We need the gripping surface for the two drive wheels of an indoor cleaning robot, a million pieces a year. Datum: the wheel's axis and the hub's face beside the gear arm.

- The hub is an ABS drum 22 mm wide, 58 mm across at the datum face and 57.5 mm at the far face.
- The finished wheel is 70 mm across, which sets the robot's ride height.
- It turns in an opening 26 mm wide, centred on the hub; the gear arm lies 1 mm from the datum face.
- Load: 17 N in use, 33 N if the robot lands on one wheel.
- Drive torque: up to 0.5 N·m, both ways, without slipping on the hub.
- Speed: 82 rpm on tile, wood and rug, often wet from mopping.
- It must bite on the edge of a 20 mm door sill, run quietly on hard floors and leave no marks.

Grip on wet tile calls for soft rubber, and grip on a sill's edge calls for lugs. I mould the tyre in TPE straight over the ABS hub. It bonds there, and no stretching or gluing is needed. The bond is lightly loaded: 0.5 N·m at 29 mm radius is 17 N over about 4,000 mm².

The tread is 3.5 mm thick between the lugs. The lugs add 2.5 mm, to the full radius of 35 mm.

There are two rows of 20 lugs, each row 11 mm wide and shifted by half a pitch. At the rim half a pitch is 5.5 mm and a lug is 5.6 mm long. One row's lug therefore lands before the other's leaves, and the wheel doesn't thump on hard floors.

The rows meet at the mould's parting and taper by 0.6° toward each side. This releases them from the tool and leaves the tyre slightly crowned. The width equals the hub's 22 mm, which keeps the 1 mm to the gear arm and 2 mm at each side of the opening.

CAD program (CadQuery, mm):

```python
"""Tyre. Two rows of staggered lugs, moulded over the hub.

z runs along the wheel's axis, from 0 at the gear arm's face: the hub's datum face lies at z = -1, its far face at z = -23.
"""

import math
import cadquery as cq

RIB_DRAFT = 0.6
WHEEL_R, WHEEL_W, TRACK, RIM_R, LUGS = 35, 22, 240, 29, 20
ARM_X = TRACK / 2 + WHEEL_W / 2 + 1

WHEEL_Z = (TRACK / 2 - WHEEL_W / 2 - ARM_X, TRACK / 2 + WHEEL_W / 2 - ARM_X)


def drum(r, height):
    """A round drum on z = 0 that narrows by the draft on its way up."""
    top_r = r - height * math.tan(math.radians(RIB_DRAFT))
    return (
        cq.Workplane("XZ")
        .polyline([(0, 0), (r, 0), (top_r, height), (0, height)])
        .close()
        .revolve(360, (0, 0, 0), (0, 1, 0))
    )


def hub_drum():
    return drum(RIM_R, WHEEL_W).mirror("XY").translate((0, 0, WHEEL_Z[1]))


middle, tread = sum(WHEEL_Z) / 2, WHEEL_R - 2.5
row_w = WHEEL_W / 2

lugs = (
    cq.Workplane("XY")
    .polarArray(tread, 0, 360, LUGS)
    .rect(8, 5.6)
    .extrude(row_w, taper=RIB_DRAFT)
    .intersect(drum(WHEEL_R, row_w))
)
row = drum(tread, row_w).union(lugs)

tyre = (
    row.mirror("XY")
    .union(row.rotate((0, 0, 0), (0, 0, 1), 180 / LUGS))
    .translate((0, 0, middle))
    .cut(hub_drum())
)

result = tyre
```
